- The knob by which a user winds a small handwheel, to set a bench gauge for another size of armature. A change takes up to fifteen turns.
- Datum: the handwheel's axis and its flat top face.
- Handwheel: aluminium, 63 mm diameter with a 1 mm bevel at its edge, rim 15 mm thick. It may be drilled and counterbored from below. The handle stands upright on the top face, 23 mm from the axis.
- A frame rail crosses 85 mm behind the axis, from 42 mm above the datum upward; fingers must pass in front of it.
- The handle should feel smooth as it turns within the fingers, and have no sharp edge.
- Load: 150 N sideways at half its height.
- Indoors, with copper dust and oily hands.
- 60 are needed a year.

Fingers have to slide round this handle as the wheel turns, so it is a plain cylinder of acetal, which is smooth without a coating and unharmed by oil. At 60 a year it is turned from bar; a mould would not pay.

- 15 mm diameter fits the wheel: the handle's outer edge lies 30.5 mm from the axis, exactly where the wheel's bevel begins. It passes the frame rail with 54 mm left for fingers.
- It is 45 mm long, enough for two or three fingers. The top edge is rounded to 3 mm.
- An M5 thread, 16 mm deep, takes a screw from under the wheel, so nothing shows or scratches on top.
- At the foot, 150 N at 22.5 mm bends the section round the thread: 3375 / 327 mm³ = 10 MPa, against some 60 for acetal.

CAD program (build123d, mm):

```python
"""Crank handle. The origin is the middle of its foot, on the wheel's top face and 23 mm from the wheel's axis; z points up."""

import math
from build123d import *

Z = Vector(0, 0, 1)
DRILL_POINT = 140
CRANK_D = 15
CRANK_L = 45
CRANK_THREAD_L = 16
PITCH = {3: 0.5, 4: 0.7, 5: 0.8, 6: 1, 8: 1.25, 16: 2}
ON_BASE = (Align.CENTER, Align.CENTER, Align.MIN)


def facing(point, way, across=None):
    """The place at point whose z is way and whose x is across."""
    return Plane(origin=point, x_dir=across, z_dir=way).location


def boss(point, way, diameter, length, mode=Mode.ADD):
    with Locations(facing(point, way)):
        Cylinder(diameter / 2, length, align=ON_BASE, mode=mode)


def bore(point, way, diameter, depth):
    boss(point, way, diameter, depth, Mode.SUBTRACT)


def drilled(point, way, diameter, depth):
    """A blind hole that ends in the drill's point."""
    bore(point, way, diameter, depth)
    with Locations(facing(Vector(point) + way * depth, way)):
        Cone(diameter / 2, 0, diameter / 2 / math.tan(math.radians(DRILL_POINT / 2)), align=ON_BASE, mode=Mode.SUBTRACT)


def core_hole(thread):
    return round(thread - PITCH[thread] + 0.01, 1)


def tapped(point, way, thread, depth):
    """A blind thread, with its core hole three pitches deeper."""
    drilled(point, way, core_hole(thread), depth + 3 * PITCH[thread])
    bore(point, way, thread, depth)


def rim(builder, axis, end):
    """The outer edges of the first (0) or last (-1) face along an axis."""
    return builder.faces().filter_by(axis).sort_by(axis)[end].outer_wire().edges()


with BuildPart() as handle:
    boss((0, 0, 0), Z, CRANK_D, CRANK_L)
    fillet(rim(handle, Axis.Z, -1), 3)
    tapped((0, 0, 0), Z, 5, CRANK_THREAD_L)

result = handle.part
```
